Under each motor of a multirotor sits a speed controller in an aluminium box that is open below. Design the lid.

- Datum: motor axis, x outward along the arm.
- The box is 56 mm wide and runs from x = −57 to 55, with 3 mm corner radii. From x = −52 inward it narrows from 46 to 38 mm.
- M2.5 threads at (52, ±25) and (−49, ±25).
- A rib 20 mm wide stands below the box's face from the inner end to x = −52.
- The controller passes up to 57 A and needs the propeller's air; its live parts may touch the lid.
- The load is the controller's weight in a 3 g landing.
- Quick to remove with a hex key.

Annual quantity: 1,200.

Live parts may touch the lid, so an insulating sheet is the natural choice: phenolic laminate, 1.5 mm, routed to the box's own outline so that no edge stands out.

Cooling decides the rest. Eight slots of 31 x 2.5 mm, four at each end, give 8 x 76 = 610 mm² of opening. They run lengthwise and leave 9 mm bars between them, so the sheet stays stiff along its longer span. A 15 mm hole under the motor axis adds a path in the middle, with four 2.7 mm holes around it.

A notch 23 mm wide clears the rib, with 0.4 mm to spare at its end. The two nearest slots end 1.6 mm from it, a little more than the sheet's thickness; slots of 33 mm about the same centres would leave webs of only 0.6 mm there, which may chip out. Four 2.7 mm holes take the M2.5 screws at the corners.

The model, in CadQuery:

```python
"""Box lid."""

import cadquery as cq

THIN_T = 1.5
M25, M3, M4 = 2.5, 3, 4
CLEAR = {M25: 2.7, M3: 3.2, M4: 4.3}
CORNER_R = 2
LEAD_IN = 0.4
BOX_W = 56
BOX_TIP = 55
BOX_ROOT = -57
BOX_SHOULDER = -52
BOX_R = 3
BOX_NECK_Y, BOX_SHOULDER_Y = 19, 23
KEEL_END = -52
LID_NOTCH_W = 23
LID_SCREWS = [(x, side * (BOX_W / 2 - BOX_R)) for x in (BOX_TIP - BOX_R, BOX_SHOULDER + BOX_R) for side in (1, -1)]
COLLAR_END = -96
LID_HOLE_D, LID_SLOT, LID_SLOT_X, LID_SLOT_PITCH, LID_SPARE = 15, (31, 2.5), 34.5, 11.5, 22


def quartered(x, y):
    return [(x, y), (-x, y), (-x, -y), (x, -y)]


def window(x0, x1, y0, y1, radius):
    return (
        cq.Workplane("XY")
        .center((x0 + x1) / 2, (y0 + y1) / 2)
        .rect(x1 - x0, y1 - y0)
        .extrude(THIN_T)
        .edges("|Z")
        .fillet(radius)
    )


def box_outline():
    side = [(BOX_TIP, BOX_W / 2), (BOX_SHOULDER, BOX_W / 2), (BOX_SHOULDER, BOX_SHOULDER_Y), (BOX_ROOT, BOX_NECK_Y)]
    return (
        cq.Workplane("XY")
        .polyline(side + [(x, -y) for x, y in reversed(side)])
        .close()
        .extrude(THIN_T)
        .edges("|Z and (not <X)")
        .fillet(BOX_R)
    )


lid = (
    box_outline()
    .cut(window(COLLAR_END, KEEL_END + LEAD_IN, -LID_NOTCH_W / 2, LID_NOTCH_W / 2, CORNER_R))
    .faces(">Z")
    .workplane(origin=(0, 0, 0))
    .rarray(2 * LID_SLOT_X, LID_SLOT_PITCH, 2, 4)
    .slot2D(*LID_SLOT)
    .cutThruAll()
    .faces(">Z")
    .workplane(origin=(0, 0, 0))
    .hole(LID_HOLE_D)
    .faces(">Z")
    .workplane(origin=(0, 0, 0))
    .pushPoints(LID_SCREWS + quartered(LID_SPARE / 2, LID_SPARE / 2))
    .hole(CLEAR[M25])
)

result = lid
```
